The battery of a light quadcopter rides on this deck, and the flight electronics hang beneath it. With the datum at the rotors' centre and the nose toward -x, it rests on 5 mm posts with M3 threads at (±30.5, ±30.5) and (-86, ±12.5) mm. The circuit board hangs from M2 screws on a 26 mm square; owners may fit one with a 20 mm square instead. A strap 15 mm wide and 1.2 mm thick holds a battery that lies across the aircraft, 34 mm wide fore and aft, on a seat 24 mm long in x. Two 3 mm battery leads must come up behind the battery, and an antenna stalk of 3.4 mm rises at (-73, -4.7). A finned video unit, 29 mm square with M2 threads on a 20 mm square, stands under the nose, centred at (-51.5, 0) and screwed to the plate below; it needs air from above. Propeller discs of 127 mm turn about (±83, ±83). A hard landing presses the battery down with 40 N. 500 a year, for outdoor use.

A flat plate on six posts does all this, laser-cut from 1.2 mm 7075 and anodised. A bridge 29.6 mm wide runs fore and aft under the battery, with a large window on each side. The windows save mass, let air down to the electronics and reach back to x 27, which leaves 10 mm behind the battery for its leads.

Strap slots of 19 × 2.2 mm stand at x ±17.2, close to the battery's sides. The bridge is weakest at the centre slot, where 10.6 mm of width is left, a section modulus of 2.5 mm³. Taken as simply supported, it sees 20 × 24.5 = 490 N·mm from the 40 N load, or 193 MPa. 7075-T6 yields near 500 MPa.

Small lugs reach into the windows to carry the 26 mm hole pattern. The nose is 31 mm wide, 4 mm clear of the discs. Two triangular openings there leave a narrow bridge, to which the antenna stalk can be tied. Behind them, two half-moon vents let air down to the video unit.

The model, in build123d:

```python
"""Top plate."""

from build123d import *

TOP_T = 1.2
CORNER = 30.5
RING_SIDE = 34
NOSE_X, NOSE_Y, NOSE_HALF = -86, 12.5, 15.5  # nose standoffs, and half the nose's width
M3_CLEAR = 3.2
M2_CLEAR = 2.2
BOARD_HOLES, SMALL_BOARD_HOLES = 26, 20  # flight controller patterns 26 x 26 and 20 x 20, M2
STRAP_X, SLOT_L, SLOT_W = 17.2, 19, 2.2
VENT_L, VENT_W, DECK_HOLE = 13.5, 3.5, 6
WINDOW_X, WINDOW_IN, WINDOW_OUT = 27, 14.8, 26
VIDEO_X, VIDEO_HOLES, VIDEO_REAR_HOLE = -51.5, 20, 3.5  # video unit pattern 20 x 20, M2
ANTENNA_X = -73


def mirrored(corners):
    """The corners of the other half of an outline, in running order."""
    return [(x, -y, r) for x, y, r in reversed(corners)]


def outline(corners):
    """A face through corners (x, y, radius)."""
    with BuildSketch() as sketch:
        points = [c[:2] for c in corners]
        area = sum(a[0] * b[1] - b[0] * a[1] for a, b in zip(points, points[1:] + points[:1]))
        Polygon(*(points if area > 0 else points[::-1]), align=None)
        for x, y, r in corners:
            if r:
                fillet(sketch.vertices().sort_by_distance((x, y, 0))[0], r)
    return sketch.sketch


def square(pitch, x=0):
    return [(x + i * pitch / 2, j * pitch / 2) for i, j in ((1, 1), (-1, 1), (-1, -1), (1, -1))]


CORNERS = square(2 * CORNER)
NOSE_POSTS = [(NOSE_X, NOSE_Y), (NOSE_X, -NOSE_Y)]
NOSE_END = [(NOSE_X - 3, NOSE_HALF, 3), (NOSE_X - 3, 10, 2.2), (NOSE_X + 4, 6.5, 7)]


def nose_windows():
    """Two half-moon vents at the video unit and two triangles for the antenna and its ties."""
    vent = [(VIDEO_X - 7, 2, 1.1), (VIDEO_X + 7, 2, 1.1), (VIDEO_X + 3.5, 7.5, 5), (VIDEO_X - 3.5, 7.5, 5)]
    triangle = [(ANTENNA_X, 0.6, 1.1), (ANTENNA_X + 6.5, 7.5, 1.1), (ANTENNA_X - 6.5, 7.5, 1.1)]
    return [outline(c) for half in (vent, triangle) for c in (half, mirrored(half))]


half = [(36.8, 9, 12), (RING_SIDE, 18, 12), (RING_SIDE, RING_SIDE, 3.5), (-33, RING_SIDE, 3.5), (-43, NOSE_HALF, 16), *NOSE_END]
lugs = [(x + dx, WINDOW_IN + dy, 3) for x in (-BOARD_HOLES / 2, BOARD_HOLES / 2) for dx, dy in ((-4, 0), (0, 1.5), (4, 0))]
window = [(WINDOW_X, WINDOW_IN, 2.5), (WINDOW_X, WINDOW_OUT, 8), (-WINDOW_X, WINDOW_OUT, 8), (-WINDOW_X, WINDOW_IN, 2.5), *lugs]
video = square(VIDEO_HOLES, VIDEO_X)
with BuildPart() as plate:
    with BuildSketch():
        add(outline(half + mirrored(half)))
        add([outline(window), outline(mirrored(window)), *nose_windows()], mode=Mode.SUBTRACT)
        with GridLocations(STRAP_X, 0, 5, 1):
            SlotOverall(SLOT_L, SLOT_W, rotation=90, mode=Mode.SUBTRACT)
        with GridLocations(3 * STRAP_X, 0, 2, 1):
            SlotOverall(VENT_L, VENT_W, rotation=90, mode=Mode.SUBTRACT)
    extrude(amount=TOP_T)
    with GridLocations(STRAP_X, 0, 2, 1):
        Hole(DECK_HOLE / 2)
    with Locations(*CORNERS, *NOSE_POSTS):
        Hole(M3_CLEAR / 2)
    with Locations(*square(BOARD_HOLES), *square(SMALL_BOARD_HOLES), *video[1:3]):
        Hole(M2_CLEAR / 2)
    with Locations(video[0], video[3]):
        Hole(VIDEO_REAR_HOLE / 2)

result = plate.part
```
